This plate closes the front of a robot's hull and carries its arm. Datum: the arm's pedestal axis; x across, y rearward, in mm.

- Covers x ±195, y -115 to 145.
- Hull lips, 30 wide, hold M5 nuts at x ±177, y -100, -25, 50 and 125.
- Pedestal: 122 spigot, six M8 on a 150 circle, the first on x.
- Stiffeners below: M5 at (±145,±67.5).
- Controller case, M4: (113,-38) (183,-38) (113,102) (183,102) (111,-64) (111,128).
- Camera mount, M4: (-129,15) (-183,69) (-183,-39).
- Seam strip below, M4: x ±50 and ±150, y 139.
- Case and camera mount stand over some M5 screws. The lips block access under some M4 ones.
- Cable openings: 25 at (0,113), 20 at (-152,15), 40 at (138,-16).
- Overturning moment: 250 N m.
- Five a year.

Most of this plate is other parts' fixings, so the real choice is its thickness. The M5 heads must lie flush under the case and the camera mount. Their countersinks, 11.4 mm across, are 3 mm deep, which rules out thin sheet. The M4 screws over the hull's lips can't have nuts, so the plate itself must hold their threads. At 5 mm it gives seven turns of M4 and leaves 2 mm under each countersink.

The arm's 250 N m puts about 4 × 250 / (6 × 0.15) = 1.1 kN on the most loaded pedestal bolt.

The outline, 390 × 260 mm with 4 mm corners, is laser cut from 6061 plate with the large openings. The small holes are then drilled, tapped and countersunk in a jig. The pedestal's opening is 122.3 mm, a loose guide for its spigot. The plate is painted black.

The model, in FreeCAD:

```python
"""Deck. The origin is the hull's middle, with the underside at z = 0; the pedestal's axis, the brief's datum, stands at y = -245."""

import math
import FreeCAD as App
import Part
from FreeCAD import Vector

TURRET_Y = -245
HULL_W = 390
HULL_L = 720
DECK_T = 5
SEAM_Y = -100
STRIP = dict(screws=[(x, SEAM_Y - 6) for x in (-150, -50, 50, 150)])  # closes the seam from below
DECK_SCREWS = [(side * 177, y) for side in (1, -1) for y in range(-345, -119, 75)]
MEMBER = 35
MEMBER_Y = 50
MEMBER_BOLT_X = 145
GLAND_AT = (0, -132)
CAMERA_WAY = (-152, -230)
PEDESTAL = dict(pcd=150, bolts=6, spigot=122)
CASE = dict(at=(158, -213), long=174, foot=18, feet=(-47, 51), fixings=[(-45, -70), (25, -70), (-45, 70), (25, 70)], hole=(-20, -48))
CAMERA_AT = (-183, -230)
PLINTH_PCD = 108
PLINTH_ANGLES = (0, 90, 270)
CLEAR = {2: 2.4, 3: 3.4, 4: 4.5, 5: 5.5, 6: 6.6, 8: 9, 12: 12.5}
COUNTERSINK = 11.4
DOWN = Vector(0, 0, -1)


def polar(r, angle):
    return r * math.cos(math.radians(angle)), r * math.sin(math.radians(angle))


def circle_of(pcd, count, start=0):
    return [polar(pcd / 2, start + 360 * k / count) for k in range(count)]


def moved(points, by):
    return [(x + by[0], y + by[1]) for x, y in points]


def top(z, points):
    """Places on a face at height z that looks up."""
    return [Vector(x, y, z) for x, y in points]


def bores(places, d, depth):
    """Plain holes or flat-bottomed counterbores."""
    return [Part.makeCylinder(d / 2, depth, place, DOWN) for place in places]


def countersinks(places, d, head_d):
    """90 degree countersinks."""
    return [Part.makeCone(head_d / 2, d / 2, (head_d - d) / 2, place, DOWN) for place in places]


def pedestal_bolts():
    return circle_of(PEDESTAL["pcd"], PEDESTAL["bolts"])


def member_bolts():
    return [(x, y) for x in (-MEMBER_BOLT_X, MEMBER_BOLT_X) for y in (-MEMBER_Y - MEMBER / 2, MEMBER_Y + MEMBER / 2)]


def plinth_screws():
    return [polar(PLINTH_PCD / 2, a) for a in PLINTH_ANGLES]


def deck_threads():
    case_feet = [(CASE["feet"][0], k * (CASE["long"] + CASE["foot"]) / 2) for k in (-1, 1)]
    return moved(CASE["fixings"] + case_feet, CASE["at"]) + moved(plinth_screws(), CAMERA_AT) + STRIP["screws"]


def top_plate(front, rear):
    plate = Part.makeBox(HULL_W, rear - front, DECK_T, Vector(-HULL_W / 2, front, 0))
    corners = [e for e in plate.Edges if e.BoundBox.ZLength > DECK_T / 2]
    return plate.makeFillet(4, corners)


deck = top_plate(-HULL_L / 2, SEAM_Y)
holes = bores(top(DECK_T, [(0, TURRET_Y)]), PEDESTAL["spigot"] + 0.3, DECK_T)
holes += bores(top(DECK_T, moved(pedestal_bolts(), (0, TURRET_Y))), CLEAR[8], DECK_T)
screws = top(DECK_T, DECK_SCREWS + moved(member_bolts(), (0, TURRET_Y)))
holes += bores(screws, CLEAR[5], DECK_T)
holes += bores(top(DECK_T, deck_threads()), 4, DECK_T)
holes += bores(top(DECK_T, [GLAND_AT]), 25, DECK_T)  # for grommets
holes += bores(top(DECK_T, [CAMERA_WAY]), 20, DECK_T)
holes += bores(top(DECK_T, moved([CASE["hole"]], CASE["at"])), 40, DECK_T)
deck = deck.cut(holes)
deck = deck.cut(countersinks(screws, CLEAR[5], COUNTERSINK))

result = deck
Part.show(result)
```
